- Job: hang the waist motor of a desktop robot arm under its strain wave gear, in line with it, and close the greased gear space from below.
- Datum: the motor's flange face, on the motor's axis, heights upward.
- Motor: 57 mm stepper, 0.7 kg, pilot Ø38.1 × 1.6, flange 5 thick with four Ø5.1 holes on a 47.14 mm square.
- Gear's fixed ring: Ø60, lower face at 8.1 mm. Twelve M3 cap heads, 3 high on a 54 mm circle, hang below it.
- Gear housing: Ø84 outside, Ø60 inside, lower face at 9.6 mm. Four M4 screws on a 72 mm circle, 45° from the motor's holes, pass up through it into the lid.
- Load: the motor's weight and 0.86 N m of reaction. The gear's output torque goes straight into the housing.
- Soft grease above, dry air below.
- 200 a year.

Motor and gear must share one axis, so this is a turned aluminium ring whose Ø60 gear seat and Ø38.14 motor pilot are cut in one chucking. The gear's ring itself centres the adapter, which leaves out one fit.

The outside follows the housing at Ø84, and the height is the given 9.6 mm. The top recess is 4.8 deep: 1.5 mm fits round the gear's ring and 3.3 mm clears the 3 mm screw heads. That leaves a 4.8 mm floor, which is ample, as it only centres the motor and backs its seal; the 0.7 kg hang from the rim.

The motor's holes lie 33.3 mm from the axis, outside the recess, so their M4 threads run through the full rim. M4 × 12 screws get 7 mm of thread. The four long housing screws pass plain 4.5 mm holes, and their heads sit beside the motor's flat sides.

Grease could creep out round the pilot. A face groove 1.2 deep, just outside it, takes a 42 × 1.5 O-ring against the motor's flange.

The model, in CadQuery:

```python
"""Waist adapter. Heights count from the bench under the robot, upward; the motor's flange face lies at z = 91."""

import cadquery as cq

EDGE = 0.4  # broken edges and lead-ins
FIT = 0.04
CLEARANCE = {2: 2.4, 2.5: 2.9, 3: 3.4, 4: 4.5, 6: 6.6}
SINK = {2.5: 2.7, 3: 3.3, 4: 4.3}
ORING_GROOVE_W = 2.05
ORING_GROOVE_H = 1.2

WAIST_GEAR_OD, WAIST_GEAR_WIDTH, WAIST_GEAR_CUP = 60, 6.5, 21.4  # size 17
MAIN_MOTOR_HOLES, MAIN_MOTOR_PILOT = 47.14, 38.1  # NEMA 23, of the waist
LARGE_ORING = 42
DRUM_TOP = 124
LID_T = 9
LID_TOP = DRUM_TOP + LID_T
WAIST_BEARING_Z = LID_TOP - 2
WAIST_HUB_T = 4
WAIST_OUTPUT_Z = WAIST_BEARING_Z - WAIST_HUB_T
WAIST_SPLINE_Z = WAIST_OUTPUT_Z - WAIST_GEAR_CUP
WAIST_HOUSING_D, WAIST_HOUSING_PCD, WAIST_MOTOR_Z, SPLINE_RECESS = 84, 72, 91, 1.5
WAIST_ADAPTER_TOP = WAIST_SPLINE_Z - WAIST_GEAR_WIDTH + SPLINE_RECESS
WAIST_SCREW_D = 4

floor, pilot = WAIST_ADAPTER_TOP - SPLINE_RECESS - SINK[3], MAIN_MOTOR_PILOT + FIT

# ring with the spline's recess
adapter = (
    cq.Workplane("XY", origin=(0, 0, WAIST_MOTOR_Z))
    .circle(WAIST_HOUSING_D / 2)
    .circle(pilot / 2)
    .extrude(WAIST_ADAPTER_TOP - WAIST_MOTOR_Z)
    .faces(">Z").workplane()
    .circle(WAIST_GEAR_OD / 2)
    .cutBlind(floor - WAIST_ADAPTER_TOP)
)

# broken edges and lead-ins
adapter = (
    adapter
    .faces(">Z").edges().chamfer(EDGE)
    .faces("<Z").edges(cq.selectors.RadiusNthSelector(-1)).chamfer(EDGE)
    .faces("<Z").edges(cq.selectors.RadiusNthSelector(0)).chamfer(0.3)
)

# the face groove of the O-ring, then the motor's threads and the housing's clearance holes
adapter = (
    adapter
    .faces("<Z").workplane(origin=(0, 0, WAIST_MOTOR_Z))
    .circle(LARGE_ORING / 2 + ORING_GROOVE_W)
    .circle(LARGE_ORING / 2)
    .cutBlind(-ORING_GROOVE_H)
    .faces("<Z").workplane(origin=(0, 0, WAIST_MOTOR_Z))
    .rect(MAIN_MOTOR_HOLES, MAIN_MOTOR_HOLES, forConstruction=True)
    .vertices()
    .hole(WAIST_SCREW_D)
    .faces("<Z").workplane(origin=(0, 0, WAIST_MOTOR_Z))
    .polarArray(WAIST_HOUSING_PCD / 2, 0, 360, 4)
    .hole(CLEARANCE[WAIST_SCREW_D])
)

result = adapter
```
